A fixed arm carries a liquid head in front of an upright tower. The same arm and tower are used elsewhere with a linear guide between them; here nothing moves, and the gap needs filling.

Put the origin on the tower's face, in the middle of the screw pattern, x across, y up, z toward the arm, in mm. The tower has a vertical groove 9.05 wide and 1 deep. The arm has one 20.05 wide, whose floor lies at z=9. Both run the full height of the joint, about 70. Four M3 screws pass from arm to tower at x=±7.5, y=±8. Head, arm, liquid and the pull of a hose come to about 8 N, acting 110 in front of the tower, and the arm must not lean sideways. Salt buffer may drip on it. One per machine, 200 a year.

The two grooves can do the aligning, so the screws need only clamp. The spacer is a block 20 mm wide and 9 mm thick that fits the arm's groove, with a tongue 9 mm wide that fits the tower's. Each fit has 0.05 mm of play, which over 30 mm of length lets the arm lean by less than 2 mrad at each.

The tongue is 0.8 mm high in a groove of 1 mm. It can't touch the bottom, so the block's broad face takes the clamping.

The 8 N at 110 mm make 0.9 N m. Over the 16 mm between the screw rows that is 55 N, small for two M3 screws. A length of 30 mm leaves 7 mm beyond each row for the faces to bear on.

It is milled from 6061 flat bar, tongue and sides in one set-up so that they lie true to each other, and anodised.

The model, in CadQuery:

```python
"""Arm spacer."""

import cadquery as cq

CLEAR = {3: 3.4, 4: 4.5}  # ISO 273, medium
RAIL_WIDE = 9
BLOCK_WIDE = 20
GUIDE_HIGH = 10
BLOCK_ACROSS = 15
LONG_BLOCK_ALONG = 16
RAIL_SUNK = 1

SPACER_LONG, SPACER_T, SPACER_TONGUE = 30, GUIDE_HIGH - RAIL_SUNK, RAIL_SUNK - 0.2

spacer = (
    cq.Workplane("XY")
    .rect(BLOCK_WIDE, SPACER_LONG)
    .extrude(SPACER_T)
    .edges("|Z")
    .fillet(1)
)
tongue = cq.Workplane("XY").rect(RAIL_WIDE, SPACER_LONG).extrude(-SPACER_TONGUE)

# Through holes along z.
holes = (
    cq.Workplane("XY", origin=(0, 0, -SPACER_TONGUE))
    .rarray(BLOCK_ACROSS, LONG_BLOCK_ALONG, 2, 2)
    .circle(CLEAR[3] / 2)
    .extrude(SPACER_TONGUE + SPACER_T)
)

result = spacer.union(tongue).cut(holes)
```
